A hose with five air tubes enters a hand-held plug. The part wanted closes the plug's rear and protects the hose where it bends.

The datum is the plug body's rear face; lengths run along the hose.

- Plug body: 38 mm across outside, bore 33 mm, with 20 mm of depth free for this part.
- Hose jacket: 11 mm outside, ending inside the part at 26 mm.
- From there five tubes, 3 mm thick, spread to a 14 mm circle in the plug and must not kink.
- Pull on the hose: about 40 N, when the plug lets go of its socket. None of it may reach the tubes.
- The hose is bent sideways daily, in any direction.
- Wiped with disinfectant.
- Room: up to 60 mm behind the plug.
- Yearly need: 3,000.

Two things break a hose at a plug: a sharp bend at the exit, and a pull on the joints inside. A flexible cone deals with both, so I mould it in TPU, which bends with the hose.

Outside it tapers from 36 mm at the plug to 12 mm at the end, over 60 mm, which is all the room there is. It gets softer toward the hose, and so spreads the bend. At its end the ring of 12 over 10.4 mm has a second moment of area of 444 mm⁴; the jacket, with its bore of 8.5 mm, has 462 mm⁴. In TPU as hard as the jacket, the end is about as stiff as the hose. A cone that stopped at 42 mm, 15 mm across, would have 1,911 mm⁴ there, four times as much as the jacket, and the hose would bend sharply right behind it. The TPU must be no harder than the jacket.

The last 29 mm of the bore is a throat, 10.4 mm across at its end, 0.6 mm under the jacket's size. It widens to 10.9 mm at its inner end, which gives the core half a degree of draft and is still under the jacket's size. The jacket is squeezed and bonded there. A 40 N pull over π × 10.4 × 29 = 948 mm² is 0.04 MPa, which is little for a bond. A neck 32.9 mm across and 6 mm long is bonded into the plug's bore and passes the pull on to the body.

Between throat and neck the inside opens like a bell, so the tubes spread gently. The bore only ever widens toward the neck, so one core forms it and draws out on that side.

The part in CadQuery (millimetres):

```python
"""Plug boot. Its throat grips the hose's jacket, which is bonded in it."""

import cadquery as cq

HOSE_D = 11
BITE = 0.6
GRIP_BORE = 33
BOOT_L, BOOT_D, BOOT_END, BOOT_NECK = 60, 36, 12, 6  # at its end the boot is about as stiff as the jacket

neck, end, throat = GRIP_BORE / 2 - 0.05, BOOT_END / 2, (HOSE_D - BITE) / 2
part = (
    cq.Workplane("XZ")
    .moveTo(BOOT_D / 2 - 0.03, 2)
    .spline(
        [(BOOT_D / 2 - 1.5, 11), (12.3, 21), (8.8, 31), (7.5, 42), (6.7, 51), (end, BOOT_L)],
        includeCurrent=True,
    )
    .lineTo(throat, BOOT_L)
    .lineTo(throat + 0.25, 31)  # half a degree of draft
    .spline([(9.4, 20.5), (13, 10), (neck - 2.2, 0)], includeCurrent=True)
    .lineTo(neck - 2, -BOOT_NECK)
    .lineTo(neck - 0.1, -BOOT_NECK)
    .lineTo(neck, 0)
    .lineTo(BOOT_D / 2, 0)
    .close()
    .revolve(360, (0, 0), (0, 1))
)

result = part
```
